Inside a circuit breaker's oil buffer, a piston is driven down through a liner that has to throttle the oil. Design the liner.

Heights are from the floor of the buffer's case.

- Case: 38 mm bore, closed at the bottom.
- Gland: closes the top. Its shoulder holds the liner down at 100 mm, and its 27.94 mm spigot reaches 3 mm lower.
- Piston: 27.94 mm in diameter, 12 mm long. Its lower edge travels from 51 down to 35 mm. A valve shuts its own ports on the way down.
- Return spring: 22 mm across, stands in the liner; 26 mm long when its top is at 30 mm.
- Duty: absorb about 400 J over the 16 mm with an even force, at no more than about 53 MPa.
- The displaced oil must return above the piston within the case.
- Mineral oil, -25 to +40 °C, 10,000 strokes. 300 a year.

400 J over 16 mm is a mean force of 25 kN, and 53 MPa on the 28 mm bore allows 33 kN. To keep the force even, the oil's way out must shrink as the piston slows. Six 1 mm orifices sit in pairs at 44, 39 and 35 mm. The piston covers the first pair after 7 mm and the second after 12 mm; the last works to the end.

Outside, the liner is 34 mm in diameter, which leaves a 2 mm gap to the case. The oil rises there and returns through four 5 mm ports at 75 and 93 mm, always above the piston.

The foot is closed by a 4 mm floor. With an open end, oil could escape under it and bypass the orifices. A 37.8 mm rim centres the foot in the case.

The 3 mm wall sees 53 x (17² + 14²) / (17² - 14²) = 276 MPa, and more beside the orifices, so it is turned from tempered 42CrMo4. The bore is honed after drilling, which removes the burrs.

The part in CadQuery (millimetres):

```python
"""Buffer sleeve. Closed at its foot. The piston covers its orifices one after another; the oil goes round its outside and comes back above the piston.
The floor of the buffer's case is at z = -137, so a height above that floor is z + 137."""

import cadquery as cq

SLIP = 0.2
BUFFER_BORE = 38
BUFFER_FLOOR = -137
SLEEVE_D, SLEEVE_BORE, SLEEVE_TOP, ORIFICE_D, ORIFICES, RETURN_PORT_D, RETURN_PORTS = 34, 28, -37, 1, (-93, -98, -102), 5, (-62, -44)
SLEEVE_FLOOR, SLEEVE_ROOT = BUFFER_FLOOR + 4, 1


def rod(d, start, end):
    """A cylinder along z from start to end."""
    return cq.Workplane("XY", origin=(0, 0, start)).circle(d / 2).extrude(end - start)


def cross_holes(d, heights):
    """Cutters along y, through both walls of the sleeve."""
    return cq.Workplane("XZ").pushPoints([(0, z) for z in heights]).circle(d / 2).extrude(SLEEVE_D, both=True)


foot = rod(BUFFER_BORE - SLIP, BUFFER_FLOOR, SLEEVE_FLOOR + 5).faces("<Z").edges().chamfer(1)
cavity = rod(SLEEVE_BORE, SLEEVE_FLOOR, SLEEVE_TOP).faces("<Z").edges().fillet(SLEEVE_ROOT)

result = (
    foot.union(rod(SLEEVE_D, SLEEVE_FLOOR + 5, SLEEVE_TOP))
    .cut(cavity)
    .cut(cross_holes(ORIFICE_D, ORIFICES))
    .cut(cross_holes(RETURN_PORT_D, RETURN_PORTS))
)
```
